Sixty thousand of these a year: the hard inner sleeve of a small barrel-shaped roller on an omni wheel. It turns freely on a fixed, hardened 2 mm steel pin, in a nylon window at most 19.8 mm wide. A soft TPE tread is moulded round it afterwards, centred on its length. The tread is 18.2 mm long, 13 mm across in the middle and about 10 mm at the ends. The window's sides are drafted: in the wheel's cover it is 19.6 mm wide at the pin's axis and widens outward, and in the wheel's body it narrows from 19.8 mm at the axis by 3 degrees a side.

The floor pushes across the roller with up to 17 N. When the wheel drives, the floor also pushes along the roller's axis, and a hand that holds the wheel at full power can do so with up to 32 N. The tread must not creep off. The soft tread must never rub on the window's sides. There is no grease, and the floors are dusty.

Nylon runs on a steel pin without grease, and PA6 stands the heat when the tread is moulded over it. At this quantity injection moulding is the obvious route.

The sleeve is 19 mm long. At the edge of its end, 3.1 mm from the pin's axis, the window has narrowed to 19.8 − 2 × 3.1 × tan 3° = 19.48 mm, so the sleeve floats 0.24 mm at each end. It stands 0.4 mm out of the tread at both ends. Hard nylon, not soft tread, then meets the window's sides: these lean in by only 0.1 mm more at the tread's edge, which leaves 0.3 mm between them and the tread.

Outside, it swells from 6.2 mm at the ends to 7 mm in the middle. The tread closes round that swelling, which helps against the push along the axis, and keeps 3 mm of soft material in the middle. The swelling can't hold 32 N alone: a tread that slides 0.4 mm is stretched by only 0.4 × 0.4 / 9.5 = 0.017 mm in radius. The tread must therefore be of a TPE grade made to bond to PA6. Over the 380 mm² that they share, 32 N is a shear of only 0.08 MPa.

The bore is 2.15 mm over the middle 8 mm, where the pressure is 17 / (2 × 8) = 1.1 MPa while the floor pushes at the roller's middle. From there it opens by 0.6 degrees to each end, so that the core pins draw. As the wheel turns, the push travels out to about 8 mm from the middle. The sleeve then tips and bears near its end, on some 2 × (9.5 − 8) = 3 mm, at 17 / (2 × 3) = 2.8 MPa. That is far below what crushes PA6, but the bore will wear there first. The mould parts and gates at the thick middle, where the tread hides both marks.

The model, in build123d:

```python
"""Roller core. The hard sleeve that runs on the pin; it swells in the middle to hold the tread."""

import math
from build123d import *

BORE_DRAFT = 0.6
ROLLER_L = 19
CORE_D, CORE_END_D, CORE_BORE, CORE_LAND = 7, 6.2, 2.15, 8
UP = (Align.CENTER, Align.CENTER, Align.MIN)


def slope(degrees):
    return math.tan(math.radians(degrees))


def drafted(d, z0, z1, angle, at=((0, 0),), mode=Mode.ADD):
    """Round bosses or cored holes, d across at z0, that narrow by the draft angle toward z1."""
    high = abs(z1 - z0)
    with Locations(*[Pos(*xy, z0) * Rot(0 if z1 > z0 else 180, 0, 0) for xy in at]):
        Cone(d / 2, d / 2 - high * slope(angle), high, align=UP, mode=mode)


def turned(points):
    """A body of revolution about z through (radius, z) corners."""
    with BuildPart() as body:
        with BuildSketch(Plane.XZ):
            Polygon(*points, align=None)
        revolve(axis=Axis.Z)
    return body.part


def core_outside():
    return turned([(0, -ROLLER_L / 2), (CORE_END_D / 2, -ROLLER_L / 2), (CORE_D / 2, 0), (CORE_END_D / 2, ROLLER_L / 2), (0, ROLLER_L / 2)])


outside = core_outside()
with BuildPart() as core:
    add(outside)
    Hole(CORE_BORE / 2)
    for end in (-1, 1):
        drafted(CORE_BORE + (ROLLER_L - CORE_LAND) * slope(BORE_DRAFT), end * ROLLER_L / 2, end * CORE_LAND / 2, BORE_DRAFT, mode=Mode.SUBTRACT)

result = core.part
```
